When an electric cylinder pulls, its screw tries to drag the thrust bearing out of the motor's front housing. Your part holds it in, against 280 N.

Take the bearing's front face as zero, forward positive. The outer ring is 22 mm across, and its face is plain outside 18 mm. The inner ring is 12.5 mm across and turns, and so does the 12 mm screw that passes through the middle. The housing has an M24 x 1 thread from 1 to 5.5 mm, with a relief groove behind it. The travelling ball nut comes as near as 6.5 mm, less what a rubber stop gives.

The part must clamp the outer ring without play and touch nothing that turns. It is fitted from the front, before the screw, and there is no room round its outside for a tool. Grease reaches it; water doesn't. 2,000 a year.

A threaded ring clamps the bearing with no play, whatever the bearing's width tolerance. It is turned from free-cutting steel bar and blackened.

It is 5.5 mm long, so it ends flush with the housing, 1 mm clear of the nut until the rubber stop gives. The first millimetre is a plain nose of 21.6 mm, which passes the relief groove and meets the outer ring. A recess 19 mm wide and 0.5 mm deep keeps the rest of the face off the shield and the inner ring. The ring of contact is about 76 mm², so 280 N presses with under 4 MPa.

The M24 x 1 thread is 4.5 mm long with a 0.7 mm chamfer at each end, which leaves three full pitches. The 14 mm hole clears the screw by 1 mm all round.

Since no tool fits round the outside, two holes of 2 mm, 3 mm deep on an 18.4 mm circle, take a pin spanner from the front.

CAD program (build123d, mm):

```python
"""Bearing retainer."""

from build123d import *

THREAD_IN = 0.7  # chamfer at the start of a fine thread
SHOULDER_D = 19
RETAINER_THREAD, RETAINER_L, RETAINER_HOLE = 24, 5.5, 14
RETAINER_NOSE_D, RETAINER_NOSE_L, RETAINER_RECESS = 21.6, 1, 0.5
PIN_D, PIN_DEPTH, PIN_CIRCLE = 2, 3, 18.4  # for a pin spanner
BASE = (Align.CENTER, Align.CENTER, Align.MIN)
TOP = (Align.CENTER, Align.CENTER, Align.MAX)


def circles(part, d, *zs):
    """The round edges of diameter d at those heights."""
    return [e for e in part.edges().filter_by(GeomType.CIRCLE) if abs(2 * e.radius - d) < 1e-3 and any(abs(e.arc_center.Z - z) < 1e-3 for z in zs)]


with BuildPart() as ring:
    Cylinder(RETAINER_NOSE_D / 2, RETAINER_NOSE_L, align=BASE)
    with Locations((0, 0, RETAINER_L)):
        Cylinder(RETAINER_THREAD / 2, RETAINER_L - RETAINER_NOSE_L, align=TOP)
    Hole(RETAINER_HOLE / 2)
    Cylinder(SHOULDER_D / 2, RETAINER_RECESS, align=BASE, mode=Mode.SUBTRACT)  # it bears on the outer ring only
    chamfer(circles(ring, RETAINER_THREAD, RETAINER_NOSE_L, RETAINER_L), THREAD_IN)
    with Locations((0, 0, RETAINER_L)):
        with PolarLocations(PIN_CIRCLE / 2, 2):
            Hole(PIN_D / 2, PIN_DEPTH)

result = ring.part
```
